Inside a sealed camera ball, a servo tilts a small camera 45° up and down. Design the piece between them; 40 a year.

The tilt axis is the datum. The servo has a horn on each side, with outer faces 19.5 mm from the middle, and four M3 threads in each on a 7 mm radius. The servo fills the space between the horns and is 25 mm thick, half of it ahead of the axis. Its holder, equally thick, grips it from 22 to 40 mm below the axis, with walls out to 18.5 mm each side. On each wall two screw heads, 4.5 mm across, stand out to 21 mm; they lie 28 mm below the axis, 6 mm ahead of it and 6 mm behind.

The camera's board is 28 mm square and 1.6 mm thick, with screw holes on a 22 mm square. Its front face should lie 37 mm ahead of the axis. A 15 mm square lens base stands on that face, and the lens reaches 17.5 mm forward. The board goes in from behind, with 2.2 mm thread-forming screws. At every tilt, all parts must stay within 57 mm of the axis. The camera weighs 14 g; the servo can stall at 3 N m.

The camera has to swing round a servo that sits on its own axis, so the cradle is a U: two cheeks outside the horns, joined by a front plate ahead of the servo. Printed in PA12 powder it is one piece, without tooling.

The cheeks lie flat on the horns at 19.5 mm, 1 mm clear of the walls of the servo's holder. They are 3 mm thick and 22 mm high. At 45° down their lower edges pass the holder's screw heads by 2.3 mm, and the board's lower edge stays 2.6 mm ahead of the holder. If the servo stalls, eight screws at 7 mm radius share 3 N m, 54 N each. On 3 × 3 mm of nylon that is 6 MPa.

The front plate begins at 37 mm and is 7 mm deep, so the board rests on its back and the screws cut their thread in 1.7 mm holes. A 16 mm square window lets the lens base through.

The plate's front is 44 mm from the axis. The lens rim is then the farthest point, at about 55 mm, and it clears the limit at every tilt.

The model, in CadQuery:

```python
"""Camera cradle. Turns on the servo's two horns, and carries the camera behind the dome."""

import cadquery as cq

CLEAR = {2.5: 2.9, 3: 3.4, 4: 4.5, 5: 5.5, 6: 6.6, 8: 9, 10: 11}
horn_x = 19.5
horn_r = 7
cheek_t = 3
cheek_r = 11
lens_board_y = -37
lens_screws = 22
lens_seat = 7

reach = lens_seat - lens_board_y
cheek = (
    cq.Workplane("YZ")
    .workplane(offset=horn_x)
    .moveTo(0, cheek_r)
    .lineTo(-reach, cheek_r)
    .lineTo(-reach, -cheek_r)
    .lineTo(0, -cheek_r)
    .threePointArc((cheek_r, 0), (0, cheek_r))
    .close()
    .extrude(cheek_t)
)

seat = cq.Workplane("XZ", origin=(0, lens_board_y, 0))
bridge = seat.rect(2 * (horn_x + cheek_t), 2 * cheek_r).extrude(lens_seat)
pad = seat.rect(lens_screws + 6, lens_screws + 6).extrude(lens_seat).edges("|Y").fillet(3)
window = seat.rect(16, 16).extrude(lens_seat)
screws = seat.rarray(lens_screws, lens_screws, 2, 2).circle(1.7 / 2).extrude(lens_seat)

horn_screws = (
    cq.Workplane("YZ")
    .polarArray(horn_r, 45, 360, 4)
    .circle(CLEAR[3] / 2)
    .extrude(horn_x + cheek_t, both=True)
)

result = (
    bridge.union(pad)
    .union(cheek)
    .union(cheek.mirror("YZ"))
    .cut(window)
    .cut(screws)
    .cut(horn_screws)
)
```
